- Sits in a bolted post and slows heat flowing from a solar array, at up to 150 °C, to electronics at 95 °C.
- Below: a metal block with a seat 6.0 mm across and 2 mm deep, chamfered 0.3 mm, and a 3.8 mm hole through its centre.
- Above: a flat metal foot, 1.5 mm thick, with a slot 3.8 mm wide.
- A 4-40 screw, 2.85 mm across, drops through all three. Its nut, below, sits on a conical spring washer. The screw arrives from above with the array and may be 1 mm off centre.
- Heat allowed: 0.4 W at 55 K difference.
- It may hold block and foot at most 3 mm apart.
- Load: 100 N in compression, plus the screw's clamping.
- Four a year.

Heat and clamping load meet here, so the material must insulate and creep little when hot. Glass-fabric phenolic laminate, a grade for 170 °C, does both, and the spring washer under the nut takes up what it settles.

The flange is 9.5 mm across and 2.4 mm thick. It bears on the block over about 37 mm² outside the chamfered seat. At 0.3 W/mK, the value across the plies, it passes 0.3 x 37e-6 x 55 / 0.0024 = 0.25 W. The 100 N load adds only 2.7 MPa.

A spigot, 5.9 mm across and 1.5 mm long, centres it in the seat and stops short of the bottom, so the flange carries the load.

The screw comes down blind with the array. A 60° funnel, 5.5 mm wide at its mouth, catches it up to 1.3 mm off centre and leads it into the 3.3 mm hole. All these faces are round, so the piece is turned, from a blank cut out of 5 mm sheet, with the plies lying across the screw. Rod won't do: its glass runs lengthwise, where the laminate conducts two to three times as well, and the washer would pass 0.5 to 0.75 W.

CAD program (build123d, mm):

```python
"""Thermal washer. Glass-fabric laminate, grade G-3 for 170 C, keeps the array's heat from the electronics; it sits in its block, and its funnel leads the long screw in."""

from build123d import *

ON = (Align.CENTER, Align.CENTER, Align.MIN)
UNDER = (Align.CENTER, Align.CENTER, Align.MAX)
CLEARANCE = 3.3
WASHER_D = 9.5
THERMAL_T = 2.4
THERMAL_SPIGOT_D = 5.9
THERMAL_SPIGOT_H = 1.5
FUNNEL_D, FUNNEL_ANGLE = 5.5, 60

with BuildPart() as washer:
    Cylinder(WASHER_D / 2, THERMAL_T, align=ON)
    Cylinder(THERMAL_SPIGOT_D / 2, THERMAL_SPIGOT_H, align=UNDER)
    with Locations((0, 0, THERMAL_T)):
        CounterSinkHole(CLEARANCE / 2, FUNNEL_D / 2, counter_sink_angle=FUNNEL_ANGLE)

result = washer.part
```
